Side guards cover the tracks of a firefighting robot. Each guard is a 3 mm steel sheet, held off the running gear by posts. Design the upper post; distances are from the end face of the stub it stands on.

- The stub's end is 25 mm across, with an M12 thread 23 mm deep in its middle.
- At some places a damper's eye (bore 25, outside 36) turns on the stub and ends 0.3 mm short of its face. The post must keep it on.
- The guard's inner face is 96.7 mm out. It has four 6.6 mm holes on a 37 mm circle for each post.
- Everything is fitted from the outside.
- If the guard catches on a door frame, each post sees 870 N sideways at its outer end.
- Water and dirt. 480 a year.

The post's threads must line up with the guard's holes, so it must be free to turn until it is clamped. One M12 screw down its middle does that: nip it, turn the post to suit the guard, take the guard off again, as it covers the screw, then tighten.

I turn it from S355 bar. The body is 30 mm across, so its foot overlaps the damper's 25 mm bore and keeps the eye on. A 20 mm counterbore stops 52 mm above the foot. An M12 × 70 screw then sinks inside and has 18 mm of thread in the stub.

At the foot, 870 N × 96.7 mm = 84 N m makes 33 MPa in the 30 mm body with its 13.5 mm hole. The head is 50 mm across and 10 mm thick. Its four M6 threads lie just outside the body, with 3.5 mm of metal beyond them. The post is zinc-plated.

CAD program (build123d, mm):

```python
"""Upper post."""

import math
from build123d import *

CLEAR = {3: 3.4, 4: 4.5, 5: 5.5, 6: 6.6, 8: 9, 10: 11, 12: 13.5, 16: 18}  # ISO 273 medium, but M16 is 0.5 wider
LEAD_IN = 0.5
END_PLAY = 0.3


def polar(radius, angle, about=(0, 0)):
    return about[0] + radius * math.cos(math.radians(angle)), about[1] + radius * math.sin(math.radians(angle))


def ring_of(diameter, count, start=0, about=(0, 0)):
    return [polar(diameter / 2, start + 360 * k / count, about) for k in range(count)]


TRACK_X = 307
STUB_D = 30
EYE_W = 16
EYE_X = TRACK_X - EYE_W / 2
EYE_END_X = EYE_X + EYE_W + END_PLAY
GUARD_X = 412
POST_HEAD_T = 10
POST_HOLES = ring_of(37, 4)
POST_BORE, POST_FOOT_T = 20, 52  # a post is turned to suit the guard, then clamped by a screw down its middle
BELOW = (Align.CENTER, Align.CENTER, Align.MAX)


def up(z):
    return Pos(0, 0, z)


def outline(points, plane=Plane.XY):
    """A closed polygon; a third number rounds that corner."""
    with BuildSketch(plane) as sketch:
        area = sum(a[0] * b[1] - b[0] * a[1] for a, b in zip(points, points[1:] + points[:1]))
        Polygon(*[p[:2] for p in points][::1 if area > 0 else -1], align=None)
        for p in points:
            if len(p) > 2:
                fillet(sketch.vertices().sort_by_distance((*p[:2], 0))[0], p[2])
    return sketch.sketch


def half(*points):
    """Half the section of a round piece, from (diameter, z) points; a third number chamfers that corner."""
    spots, line = [Vector(p[0] / 2, p[1]) for p in points], []
    for k, p in enumerate(points):
        beside = (spots[k - 1], spots[(k + 1) % len(spots)])
        line += [spots[k] + (q - spots[k]).normalized() * p[2] for q in beside] if len(p) > 2 else [spots[k]]
    return outline([(v.X, v.Y) for v in line], Plane.XZ)


def spots_on(face, points):
    return [face * Pos(x, y) for x, y in points]


def holes(face, points, diameter, depth):
    """Plain holes that go down from a face."""
    with Locations(*spots_on(face, points)):
        Cylinder(diameter / 2, depth, align=BELOW, mode=Mode.SUBTRACT)


def hole(face, diameter, depth):
    holes(face, [(0, 0)], diameter, depth)


def post_blank(foot_x):
    top = GUARD_X - foot_x
    with BuildPart() as blank:
        revolve(half((0, 0), (STUB_D, 0, LEAD_IN), (STUB_D, top - POST_HEAD_T), (50, top - POST_HEAD_T, LEAD_IN), (50, top, LEAD_IN), (0, top)))
    return blank.part


foot_x = EYE_END_X

top = GUARD_X - foot_x
with BuildPart() as post:
    add(post_blank(foot_x))
    hole(up(top), CLEAR[12], top)
    hole(up(top), POST_BORE, top - POST_FOOT_T)
    holes(up(top), POST_HOLES, 6, POST_HEAD_T)

result = post.part
```
